Three grooved rollers guide the wires of a saw that slices magnet blocks to hundredths of a millimetre. This part is the body of a roller.

- Datum: the roller's middle. A polyurethane coat, cast on, brings it to 220 mm; it must be at least 5 mm thick, and is grooved over the middle 300 mm.
- Spindle noses with a taper of 1:2.5 enter both ends. They measure 160 mm at 200 mm from the middle; their collars begin at 202 mm. A 24 mm draw bar runs through and pulls them together.
- The drive nose has a 149.8 mm pilot from 156 to 174.5 mm. The roller hangs on it while the other nose is out.
- A 10 mm radial pin drives it, with its axis at 190 mm, reaching a radius of 84 mm. Peak torque is 47.7 N m.
- 120 wires at 69 N pull 8.3 kN sideways.
- It turns at up to 2,460 rpm in coolant.
- 120 a year.

The wires stay in place only if the body is stiff and runs true on its cones. It is a C45 steel tube, 400 mm long, 208 mm outside and 150 mm inside. Even with all 8.3 kN at the middle of a 375 mm span, it bends by 8,300 x 375³ / (48 x 210,000 x 6.7 x 10⁷) = 0.0006 mm, and shear adds about 0.001 mm.

It is turned and bored from both ends, and both 25 mm cones are ground in one holding, so that they share one axis. It is then nickel plated against the coolant and balanced for 2,460 rpm.

The 208 mm leave 6 mm for the coat. The 150 mm bore clears the pilot by 0.1 mm all round, so the roller cannot tip off the drive nose when the other is withdrawn. The other nose has no pilot: the roller weighs over 50 kg, and must hang in a sling before the drive nose is withdrawn.

A slot 10.2 mm wide in one end takes the pin. It is 17 mm deep, so the pin never touches its floor, and the cones can seat fully.

CAD program (OpenSCAD, mm):

```openscad
// Roller core.

$fn = 192;

CORE_D = 208;
CORE_BORE = 150;
ROLLER_END = 200;
CONE_D = 160;
CONE_TAPER = 0.4;
ROLLER_PIN = 10;
ROLLER_PIN_Z = 190;
ROLLER_PIN_R = [59, 84];
LEAD_IN = 1.5;
eps = 0.01;

CONE_ROOT = ROLLER_END - (CONE_D - CORE_BORE) / CONE_TAPER;
PIN_SLOT = [ROLLER_PIN + 0.2, ROLLER_PIN_R[1] + 5, ROLLER_PIN_Z - 7, 4.5];  // width, outer end, floor, corners

// Takes the driving pin of the spindle's nose.
module pin_slot() {
    width = PIN_SLOT[0];
    end = PIN_SLOT[1];
    floor_z = PIN_SLOT[2];
    radius = PIN_SLOT[3];
    start = CORE_BORE / 2 - width;

    translate([start, -width / 2, floor_z])
        linear_extrude(ROLLER_END - floor_z + eps)
            offset(r = radius) offset(delta = -radius)
                square([end - start, width]);
}

module core() {
    difference() {
        rotate_extrude()
            polygon([
                [CORE_BORE / 2, -CONE_ROOT],
                [CONE_D / 2, -ROLLER_END],
                [CORE_D / 2 - LEAD_IN, -ROLLER_END],
                [CORE_D / 2, -ROLLER_END + LEAD_IN],
                [CORE_D / 2, ROLLER_END - LEAD_IN],
                [CORE_D / 2 - LEAD_IN, ROLLER_END],
                [CONE_D / 2, ROLLER_END],
                [CORE_BORE / 2, CONE_ROOT]
            ]);
        pin_slot();
    }
}

core();
```
